The top cover closes an 800 A busway housing, 570 x 130 mm, that one fitter lifts. From its middle, x runs across, y along.

- It joins two 3 mm flanges, x 13 to 41 each side, against 19 N/mm in a fault.
- Rivets bond it to the earthed housing, and M8 screws bond the end blocks to it, all on bare seats.
- The taped stack between, 23 wide, stands 0.25 lower, at worst 0.35 higher.
- Tabs, 40 along y, rise at x -38 (earth, 2 thick), 0 and 38 in row y 36, and ±19 in row -36. Live copper needs 8 mm of air.
- Barrier rims end at x 50.75 (row 36) and ±50.75 (row -36); tongues 4.25 longer need holding down against 100 N.
- Outlet: M4 screws at (±46, 75), (-46, -75), (46, -70).
- End blocks, 34 long, go on first: M8 at (±50, ±268).
- Hangers and a 20 kg box grip inward edges 2 thick, 121 apart, tops 27 above the flanges.

Indoors; 3,000 a year.

Edges, returns and web have one section throughout, so I extrude the cover in 6063-T6, then saw, drill, mill and powder coat it. The countersinks, and a 16 mm circle round each M8 hole on the underside, are masked from the powder: there the rivets and the screws' washers need bare metal to carry the earth. It weighs about 0.6 kg; steel would weigh 1.7.

The web is 2.5 mm thick, hollowed by 0.5 over the stack. A stack standing 0.35 above the flanges still leaves the cover seated on them.

Both windows are 56 mm long: a 40 mm tab and 8 mm of air at each end. They stop at x = ±51 over the barriers, to hold their tongues, but at -40 beside the earth tab, which may come close.

Fourteen countersunk holes take 5 mm rivets, one pair in the 16 mm strip between the windows. The strip carries 19 N/mm x 76 mm = 1.4 kN over 24 mm² beside a hole, or 59 MPa against a yield of about 170. The last pairs, 63 mm from the ends, stay clear of the blocks.

The model, in CadQuery:

```python
"""Top cover."""

import cadquery as cq

WIDTH = 130
LENGTH = 570
WEB_T, LIP_T = 2.5, 2
LIP_OUT, LIP_IN, RETURN_W = 24.5, 4.5, 4.5  # a cover's lips beyond its web, away from the stack and toward it
PROFILE_R = 0.4
HOLLOW_W, HOLLOW_DEPTH, HOLLOW_FLANK = 26, 0.5, 1.5  # the web is hollowed over the stack, so that a cover seats on the flanges and never on tape
SLING_D, SLING_X, SLING_Y = 13, 51.5, 215  # holes to hoist it by; they stay empty in service
RIVET_X = 28.5
RIVET_HOLE = 5.2
RIVET_SINK = 8.4
RIVET_ROWS = (0, 76, 172, 222)  # from the middle
ROW_Y = 36
PORT_X, PORT_EARTH_X, PORT_L, PORT_R = 51, 40, 56, 5
BLOCK_L = 34
BOSS_X = 50
WELL_X = 46
WELL_Y = 75
WELL_KEY = 5  # one screw is out of the pattern, so the base fits one way only
M8_CLEAR = 9
CLINCH_HOLE = 5.4
END_Y = LENGTH / 2
BLOCK_Y = END_Y - BLOCK_L / 2
PORTS = [((PORT_X - PORT_EARTH_X) / 2, ROW_Y, PORT_X + PORT_EARTH_X), (0, -ROW_Y, 2 * PORT_X)]  # middle x and y, width
WELLS = [(-WELL_X, -WELL_Y), (-WELL_X, WELL_Y), (WELL_X, WELL_Y), (WELL_X, WELL_KEY - WELL_Y)]
RIVET_YS = sorted({way * y for y in RIVET_ROWS for way in (-1, 1)})


def cover_corners():
    """The H-shaped extrusion; the web's face that lies on the flanges is at height 0."""
    x, top = WIDTH / 2, WEB_T + LIP_OUT
    lip = [(x - LIP_T, 0), (x - LIP_T, -LIP_IN), (x, -LIP_IN), (x, top), (x - RETURN_W, top),
           (x - RETURN_W, top - LIP_T), (x - LIP_T, top - LIP_T), (x - LIP_T, WEB_T)]
    half = [(HOLLOW_W / 2, HOLLOW_DEPTH), (HOLLOW_W / 2 + HOLLOW_FLANK, 0), *lip]
    return half + [(-u, v) for u, v in reversed(half)]


def make_bottom_cover():
    return (
        cq.Workplane("XZ")
        .polyline(cover_corners())
        .close()
        .extrude(END_Y, both=True)
        # the hollow's corners stay sharp
        .edges("|Y")
        .filter(lambda e: abs(e.Center().x) > HOLLOW_W / 2 + HOLLOW_FLANK + 1)
        .fillet(PROFILE_R)
        .copyWorkplane(cq.Workplane("XY", origin=(0, 0, WEB_T)))
        .rarray(2 * SLING_X, 2 * SLING_Y, 2, 2)
        .hole(SLING_D)
        .rarray(2 * BOSS_X, 2 * BLOCK_Y, 2, 2)
        .hole(M8_CLEAR)
        .pushPoints([(x, y) for x in (-RIVET_X, RIVET_X) for y in RIVET_YS])
        .cskHole(RIVET_HOLE, RIVET_SINK, 90)
    )


cover = make_bottom_cover().pushPoints(WELLS).hole(CLINCH_HOLE)
for x, y, width in PORTS:
    port = cq.Workplane("XY").center(x, y).rect(width, PORT_L).extrude(WEB_T).edges("|Z").fillet(PORT_R)
    cover = cover.cut(port)

result = cover
```
